This pin is the safety link through a hollow rubber damper between a drone's chassis and its camera plate. It must leave the damper free in flight and hold in a crash. Depths run down from the metal cap on which the pin's upper end bears; an M2 screw through the cap reaches 3.4 mm deep. The damper's bore is 3.6 mm wide down to 3.3 mm, opens to a 7 mm hollow until 7.1 mm, and is 3.6 mm again until the rubber ends at 12.7 mm. The upper part moves with the camera, the lower with the chassis, whose hole is 5.6 mm. The pin goes in from below. One pin may have to take a 50 N pull alone. Quantity: 20,000 a year.

Free in flight but firm in a crash means that the pin may touch only the upper part of the damper. Its 3.8 mm head is tight in the 3.6 mm bore there. The head is 5.9 mm long, to hold an M2 thread 4.4 mm deep, and ends in the hollow, 1.2 mm above the lower neck.

From there a 1.8 mm waist leaves 0.9 mm of play all round. At 50 N it carries 50 / 2.54 = 20 MPa, little for 7075-T6.

The flange starts at 13.7 mm, 1 mm below the rubber, so normal movement never reaches it. It is 7 mm wide, against a hole of 5.6 mm in the chassis. Two flats, 5.5 mm apart, hold it while the screw is tightened. The pin is turned, and a chamfer leads its head into the rubber.

The model, in build123d:

```python
"""Damper pin, drawn upside down: z = 0 is the end that bears on the cap, and z is the depth below it."""

from build123d import *

M2 = 2
M2_CORE = 1.6
TAP_ROOM = 0.8  # drilled beyond a blind thread
LEAD_IN = 0.3  # chamfer where one piece enters another
PLATE_T = 3.5
DECK_T, DECK_GAP = 2, 6
DAMPER_LIP = 1
CAP_SPIGOT = 0.8
PIN_D = 3.8
PIN_HEAD_L = 5.9
PIN_THREAD = 4.4
PIN_WAIST, PIN_TRAVEL, PIN_FLANGE_D, PIN_FLANGE_T, PIN_FLATS = 1.8, 1, 7, 1.2, 5.5  # below its head the pin hangs free, and catches only in a crash
ON_FLOOR = (Align.CENTER, Align.CENTER, Align.MIN)
PIN_L = DAMPER_LIP + PLATE_T + DECK_GAP + DECK_T + DAMPER_LIP - CAP_SPIGOT + PIN_TRAVEL


def turned(rows):
    """The half section of a round piece, from rows of radius, z."""
    with BuildSketch(Plane.XZ) as section:
        Polygon(*rows, align=None)
    return section.sketch


def tapped(depth):
    """The section of a blind M2 hole that runs up from z = 0."""
    drilled = depth + TAP_ROOM
    return turned([(0, 0), (M2 / 2, 0), (M2 / 2, depth), (M2_CORE / 2, depth), (M2_CORE / 2, drilled), (0, drilled + 0.3)])


PIN_HEAD = [(PIN_D / 2 - LEAD_IN, 0), (PIN_D / 2, LEAD_IN), (PIN_D / 2, PIN_HEAD_L)]
PIN_OUTSIDE = PIN_HEAD + [(PIN_WAIST / 2, PIN_HEAD_L), (PIN_WAIST / 2, PIN_L), (PIN_FLANGE_D / 2, PIN_L), (PIN_FLANGE_D / 2, PIN_L + PIN_FLANGE_T)]

with BuildPart() as pin:
    revolve(turned([(0, 0), *PIN_OUTSIDE, (0, PIN_L + PIN_FLANGE_T)]))
    revolve(tapped(PIN_THREAD), mode=Mode.SUBTRACT)
    Box(PIN_FLATS, PIN_FLANGE_D + 1, PIN_L + PIN_FLANGE_T, align=ON_FLOOR, mode=Mode.INTERSECT)  # spanner flats

result = pin.part
```
